Cables and a hose cross a steel tray under a parts washer and then turn straight up. We need something at that turn to hold them upright, so that the movement of their loops isn't passed on to the glands above.

The tray is flat, 1.5 mm mild steel, and is coated after everything is welded up. The lines are 5 to 9 mm in diameter; at one of the two places a line runs up each side of the support. They are held by one cable tie, 4.8 mm wide, centred 45 mm above the tray. The tie must not slide up or down. Allow 10 N sideways at the tie. Hands reach in here during wiring, so no sharp edges. Two per machine, 6,000 a year.

A small angle does this: a 20 mm foot to weld to the tray and an upright 52 mm high, both 14 mm wide. It is cut from 1.5 mm DC01 and folded once, so it welds to the tray and takes the same coat. Tumbling takes the burrs off before hands or cable jackets meet them.

The tie sits in two notches, one in each edge, centred at 45 mm. They are 6 mm high for a 4.8 mm tie and 1.5 mm deep, so the tie can't slide. With notches in place of a hole, the tie wraps the whole upright and can hold a line on either face or on both.

At the bend, 10 N with a lever of 42 mm gives 420 / 5.25 = 80 MPa, which mild steel sheet bears without setting.

CAD program (OpenSCAD, mm):

```openscad
// Tie post. A tie in its two notches holds a line along it.

$fn = 96;
eps = 0.01;

FRAME_SHEET = 1.5;  // thickness of the post's sheet, the same as the tray's
SIDES = [-1, 1];
TIE_SLOT = [6, 3];
TIE_POST = [14, 20, 52];  // width, foot and height
POST_TIE = 45;  // its notches

function arc(centre, r, from, to, steps = $fn / 4) =
    [for (i = [0 : steps])
        let (a = from + (to - from) * i / steps)
        centre + r * [cos(a), sin(a)]];

// Slots for cable ties through a flat; their long way is the flat's y.
module tie_slots(points, t) {
    for (p = points)
        translate(p)
            linear_extrude(height = 2 * (t + eps), center = true)
                hull()
                    for (s = SIDES)
                        translate([0, s * (TIE_SLOT[0] - TIE_SLOT[1]) / 2])
                            circle(d = TIE_SLOT[1]);
}

// A bent angle. Origin: the middle of its outside corner; the base runs along +y, the wall along +z.
module make_angle(length, base, height, t) {
    bend = [2 * t, 2 * t];
    rotate([90, 0, 90])
        linear_extrude(height = length, center = true)
            polygon(concat(
                [[base, 0], [base, t]],
                arc(bend, t, 270, 180),
                [[t, height], [0, height]],
                arc(bend, 2 * t, 180, 270)
            ));
}

difference() {
    make_angle(TIE_POST[0], TIE_POST[1], TIE_POST[2], FRAME_SHEET);
    rotate([90, 0, 0])
        tie_slots([for (s = SIDES) [s * TIE_POST[0] / 2, POST_TIE]], FRAME_SHEET);
}
```
